Inside a wiper gearbox a crank drives a rocker through this link. The two pins are parallel and 65 mm apart.

At the crank end the pin is fast in the link, with an 8 mm shank, and turns in the crank. At the rocker end the link turns on its pin through a bought flanged bush, 10 mm outside and 5.5 mm long including a 1 mm flange, which goes on the side away from the rocker and has a rounded corner under it.

Heights are from the rocker's underside, downwards. A fixed axle head reaches 0.4 mm above that level, and the link passes under it each turn. The cover's floor is at 9 mm.

It pushes and pulls with 810 N at an ordinary stall, and an estimated 1.5 kN if the arm is blocked near a reversal. Greasy surroundings; 200,000 a year.

With a straight pull between two pins, a flat stamping does. S355 plate, 4 mm thick, is pierced and blanked, then both holes are reamed in one jig, which sets the 65 mm.

The thickness comes from the bush. Its body is 4.5 mm long, so it stands 0.5 mm proud and rubs on the rocker, while the plate never touches it. The plate also clears the axle's head by about 1 mm.

The eyes have radii of 9 mm at the crank and 9.5 at the rocker. That leaves 5 and 4.5 mm beside the holes, more than one thickness, so they punch cleanly. The weaker eye sees 1500 / 35 = 43 MPa. Straight sides join the eyes; a waist would save little.

A 1 mm countersink on the flange's side clears the bush's rounded corner, so the flange lies flat.

CAD program (CadQuery, mm):

```python
"""Rod. The crank's pin is at the origin. z = 0 is the flange's side, 4.7 mm below the rocker's underside (0.2 mm of this is end play), and z points up, towards the rocker."""

import math
import cadquery as cq

ROD = 65


def polar(centre, r, angle):
    return centre[0] + r * math.cos(math.radians(angle)), centre[1] + r * math.sin(math.radians(angle))


SHANK_D = 8
LINK_BUSH = (8, 10, 5.5)
LINK_FLANGE = (15, 1)
ROD_T = 4
EYE_R = 9.5


def link(length, r0, r1):
    """The outline of a link from the origin along x, with an eye at each end."""
    turn = math.degrees(math.acos((r0 - r1) / length))
    return (
        cq.Workplane("XY")
        .moveTo(*polar((0, 0), r0, turn))
        .threePointArc((-r0, 0), polar((0, 0), r0, -turn))
        .lineTo(*polar((length, 0), r1, -turn))
        .threePointArc((length + r1, 0), polar((length, 0), r1, turn))
        .close()
    )


rod = (
    link(ROD, EYE_R - 0.5, EYE_R)
    .moveTo(0, 0)
    .circle(SHANK_D / 2)
    .extrude(ROD_T)
    .faces("<Z")
    .workplane(origin=(ROD, 0, 0))
    .cskHole(LINK_BUSH[1], LINK_BUSH[1] + 2 * LINK_FLANGE[1], 90)
)

result = rod
```
